- Fills the gap between the end of a plate's arm and the inside wall of an aluminium tube, in a lifting column. The gap varies from 0.2 to 1 mm.
- The arm's end face is 28 mm wide and 15 high. Two M6 screws, 16 mm apart at mid-height, pass through the 5 mm tube wall into it, at 11 N m each.
- The joint must hold by friction: through three such arms the plate passes a 110 N m moment into the tube, and up to 1.5 kN to lift it against the drag of its sliders when they run dry.
- It goes in last, from below, where fingers can't reach the arm: the tube goes on for 55 mm under it. The way in is a slot 32 mm wide.
- 4,500 a year, in assorted thicknesses.

Without a filler, the screws would first bend the tube wall inward and only then clamp. So the shim covers the whole end face, 28 mm wide, and its thickness is picked to suit each gap: 0.6 mm nominal, from 0.2 to 1 mm.

It is 25 mm high against the arm's 15. The extra 10 mm hangs below as a tail. Its end stays 45 mm up inside the tube, so the fitter tapes a flat stick to the tail's inner face, pushes the shim up with it and lines up the holes. He pulls the stick off when the screws are tight. At 28 mm the shim passes the slot with 2 mm each side.

Stainless 304 sheet comes in thin gauges and won't rust or creep under the screws, as plastic foil would. It is laser cut and tumbled, because a burr would hold the faces apart. The two 6.6 mm holes clear the M6 screws and leave 2.7 mm to the sides. Corners have 2 mm radii.

The part in CadQuery (millimetres):

```python
"""Arm shim. Pushed up by its tail between an arm and the tube, so that the screws don't draw the wall in.
Drawn flat, from midway between the screws; in place x points down, toward the tail, and z outward to the tube."""

import cadquery as cq

CLEAR = {3: 3.4, 4: 4.5, 5: 5.5, 6: 6.6, 8: 9, 10: 11}
MIDDLE_PLATE = 15
ARM = 28
ARM_SCREWS = 16
ARM_SCREW = 6
ARM_SHIM = 0.6
ARM_SHIM_HIGH = 25

shim = (
    cq.Workplane("XY")
    .moveTo((ARM_SHIM_HIGH - MIDDLE_PLATE) / 2, 0)
    .rect(ARM_SHIM_HIGH, ARM)
    .extrude(ARM_SHIM)
    .edges("|Z")
    .fillet(2)
    .faces(">Z")
    .workplane(origin=(0, 0, 0))
    .pushPoints([(0, -ARM_SCREWS / 2), (0, ARM_SCREWS / 2)])
    .hole(CLEAR[ARM_SCREW])
)

result = shim
```
